- One of two uprights in the swinging half of a carton gripper. They hold its upper and lower rails parallel.
- The rails are 20 mm square slotted aluminium profile. Their facing sides are 213 mm apart, and the bar stands square between them.
- Each rail's slot has a 5.4 mm mouth, 1.8 mm lips and 11.6 mm of room behind. A 4.5 mm hole through the rail, in line with the bar, lets a driver in from outside.
- An air cylinder turns each rail. If one fails, the bars pass on up to 6.8 N m about the hinge; the outer bar stands 249 mm from it.
- Every gram hangs on the robot's wrist.
- 600 a year.

With one cylinder dead, the outer bar carries about 6.8 / 0.249 = 27 N across its length. That is little, so mass and a square joint decide the matter. I use the rails' own kind of 20 mm slotted profile in 6063-T6. It is light, comes anodised, and lies flush with the rails at front and back.

The bar is sawn to 213 mm. Its square ends set the rails parallel, so the saw cut is the one face that matters.

Each end is tapped M5, 13 mm deep, in the profile's own 4.2 mm core hole. A button screw started there slides its head along the rail's slot and is tightened through the driver hole. After the 1.8 mm lip, an M5 x 12 still holds 10 mm of thread. No brackets are needed, and a bent bar can be changed with one key.

CAD program (build123d, mm):

```python
"""Wing bar."""

import math
from collections import namedtuple
from functools import cache
from build123d import *

EDGE_BREAK = 0.3  # of the cut edges that a hand meets, on pieces too large to tumble
SLIM, STOUT = 20, 40  # slotted aluminium profiles
WING_H = 253
PITCH = {2: 0.4, 3: 0.5, 4: 0.7, 5: 0.8, 6: 1, 8: 1.25}
Hole = namedtuple("Hole", "at along d depth kind blind sink bore fine", defaults=("drill", False, 0, None, None))  # kind: drill, ream or tap; bore: a counterbore's diameter and depth; fine: a fine pitch


def angles(count, offset=0):
    return [(k + offset) * 360 / count for k in range(count)]


def facing(at, z_dir, x_dir=None):
    return Location(Plane(at, x_dir=x_dir, z_dir=z_dir))


def chamfered(profile):
    """The corners of a profile; one with a third number is cut off by that much."""
    points = []
    for before, corner, after in zip(profile[-1:] + profile, profile, profile[1:] + profile[:1]):
        if len(corner) == 2:
            points.append(corner)
            continue
        for other in (before, after):
            point = Vector(corner[:2]) + (Vector(other[:2]) - Vector(corner[:2])).normalized() * corner[2]
            points.append((point.X, point.Y))
    return points


def half_section(profile, place=Location()):
    """A sketch of (radius, height) corners beside the z axis of a place."""
    with BuildSketch(Plane(place * Location(Plane.XZ))) as section:
        with BuildLine():
            Polyline(chamfered(profile), close=True)
        make_face()
    return section.sketch


def turn(profile, place=Location(), mode=Mode.ADD):
    """Revolves a profile in the part that is being built."""
    return revolve(half_section(profile, place), Axis(place), mode=mode)


def pilot_of(hole):
    """Diameter and depth of the drill that goes before a tap or reamer."""
    if hole.kind == "tap":
        pitch = hole.fine or PITCH[hole.d]
        return round(hole.d - pitch + 0.01, 1), hole.depth + 2 * pitch
    return (hole.d - 0.2, hole.depth + 0.6) if hole.kind == "ream" else (hole.d, hole.depth)


def drill(holes):
    """Cuts holes in the part that is being built."""
    cutters = []
    for hole in holes:
        r, (pilot_d, pilot_depth) = hole.d / 2, pilot_of(hole)
        mouth = [(r, 0)]
        if hole.sink:
            mouth = [(hole.sink / 2, 0), (r, hole.sink / 2 - r)]
        if hole.bore:
            mouth = [(hole.bore[0] / 2, 0), (hole.bore[0] / 2, hole.bore[1]), (r, hole.bore[1])]
        end = [(0, hole.depth)]
        if hole.blind and hole.kind != "drill":
            end = [(pilot_d / 2, hole.depth), (pilot_d / 2, pilot_depth), (0, pilot_depth + 0.18 * pilot_d)]
        cutters.append(turn([(0, 0), *mouth, (r, hole.depth), *end], facing(hole.at, hole.along), Mode.PRIVATE))
    if cutters:
        add(cutters, mode=Mode.SUBTRACT)


def circles(d, *centres):
    """Cuts round holes in the sketch that is being drawn."""
    with Locations(*centres):
        Circle(d / 2, mode=Mode.SUBTRACT)


def outline_of(points):
    with BuildSketch() as outline:
        with BuildLine():
            Polyline(points, close=True)
        make_face()
    return outline.sketch


Slot = namedtuple("Slot", "mouth lip wide side floor core bore screw key")
SLOTS = {SLIM: Slot(5.4, 1.8, 11.6, 1.3, 5.4, 3.8, 4.2, 5, 4.5), STOUT: Slot(8.4, 4, 20, 3.5, 9, 7, 6.8, 8, 7)}


@cache
def profile_section(size, cells=1):
    slot, half = SLOTS[size], size / 2
    flank = [(slot.mouth / 2, half), (slot.mouth / 2, half - slot.lip), (slot.wide / 2, half - slot.lip), (slot.wide / 2, half - slot.lip - slot.side), (slot.floor / 2, slot.core)]
    groove = outline_of(flank + [(-x, y) for x, y in reversed(flank)])
    with BuildSketch() as section:
        RectangleRounded(size, size * cells, size / 13)
        for y in [size * (k - (cells - 1) / 2) for k in range(cells)]:
            with Locations([Pos(0, y) * Rot(0, 0, a) for a in angles(4) if y * math.cos(math.radians(a)) > -1]):
                add(groove, mode=Mode.SUBTRACT)
            circles(slot.bore, (0, y))
        if size == STOUT:
            with GridLocations(size - 10, size * cells - 10, 2, 2):
                RectangleRounded(5, 5, 1, mode=Mode.SUBTRACT)
        if cells == 2:
            add(outline_of([(17, 7), (10, 7), (4, 13), (-4, 13), (-10, 7), (-17, 7), (-17, -7), (-10, -7), (-4, -13), (4, -13), (10, -7), (17, -7)]), mode=Mode.SUBTRACT)
    return section.sketch


Member = namedtuple("Member", "size length holes cells", defaults=((), 1))


def break_ends(piece, ends):
    """Chamfers the sawn ends (1: top, -1: bottom) that lie open to the hand, of the member that is being built."""
    if ends:
        faces = [face for face in piece.faces().filter_by(Plane.XY) if round(face.normal_at().Z) in ends]
        chamfer([edge for face in faces for edge in face.edges() if not edge.is_closed], EDGE_BREAK)


def tapped_ends(size, length, ends=(1, -1), ys=(0,)):
    return [Hole((0, y, end * length / 2), (0, 0, -end), SLOTS[size].screw, size / 2 + 3, "tap") for end in ends for y in ys]


WING_BAR = Member(SLIM, WING_H - 2 * SLIM, tapped_ends(SLIM, WING_H - 2 * SLIM))
m = WING_BAR
bare = ()

with BuildPart() as piece:
    extrude(profile_section(m.size, m.cells), m.length / 2, both=True)
    break_ends(piece, bare)
    drill(m.holes)

result = piece.part
```
